Join a crank handle to the end of a ring roller's drive shaft.

The shaft end is 15.95 mm in diameter, with a 6 mm cross hole 11 mm from its tip. The cover behind which the gears run lies 24 mm inboard of the tip and must not be rubbed. The handle is a 15 mm round rod of S355. It stands square to the shaft, passes 6 mm beyond the shaft's axis, and never has to come off again. The joint to the shaft does have to come apart, for repairs.

A hard pull is 240 N at 250 mm radius, so 60 N m in either direction, with the hand some 57 mm further out along the shaft than the rod. Outboard of the shaft's tip there is free space. The part lives in a forge, among scale and oily hands. Plan on 3,000 a year.

The rod is permanent, so it is welded in, and that rules out leaded free-cutting steel. The sleeve is S235, turned from 32 mm bar, drilled in a jig, and blackened after welding.

A 16 mm bore, 24 mm deep, takes 22 mm of shaft and leaves 2 mm between sleeve and cover. A 6 mm spring pin goes right through, 11 mm from the inner face, and can be driven out. At 60 N m each of its two shear planes carries 60 / 0.016 = 3.75 kN, about 215 MPa. The wall there is 8 mm thick.

The rod's socket crosses the axis 38 mm from the inner face, beyond the shaft's end, so neither hole weakens the other: 6.4 mm of steel stays between them. It is 15.25 mm wide and blind, ending 6 mm past the axis, which sets the rod's depth for welding. The sleeve is 53 mm long, which leaves 7 mm outside the socket, and its ends have 1.5 mm chamfers.

The model, in FreeCAD:

```python
"""Crank sleeve.

Z = 0 is its inner face, 22 mm inboard of the shaft's tip; outboard is -Z.
"""

import FreeCAD as App
import Part
from FreeCAD import Vector

SLEEVE_D, SLEEVE_L, SLEEVE_EDGE = 32, 53, 1.5
END_D, END_L, CRANK_PIN, CRANK_PIN_AT, CRANK_PIN_ANGLE = 16, 22, 6, 11, 65
HANDLE_AT = 38
SLEEVE_BORE_L = END_L + 2
SOCKET_D, SOCKET_PAST = 15.25, 6  # the rod ends past the sleeve's axis

sleeve = Part.makeCylinder(SLEEVE_D / 2, SLEEVE_L, Vector(0, 0, -SLEEVE_L))
rims = [e for e in sleeve.Edges if isinstance(e.Curve, Part.Circle)]
sleeve = sleeve.makeChamfer(SLEEVE_EDGE, rims)

bore = Part.makeCylinder(END_D / 2, SLEEVE_BORE_L, Vector(0, 0, -SLEEVE_BORE_L))

crank_pin = Part.makeCylinder(
    CRANK_PIN / 2,
    2 * SLEEVE_D,
    Vector(-SLEEVE_D, 0, -CRANK_PIN_AT),
    Vector(1, 0, 0),
)
crank_pin.rotate(Vector(0, 0, 0), Vector(0, 0, 1), CRANK_PIN_ANGLE)

socket = Part.makeCylinder(
    SOCKET_D / 2,
    SLEEVE_D,
    Vector(-SOCKET_PAST, 0, -HANDLE_AT),
    Vector(1, 0, 0),
)

result = sleeve.cut(bore).cut(crank_pin).cut(socket)
Part.show(result)
```
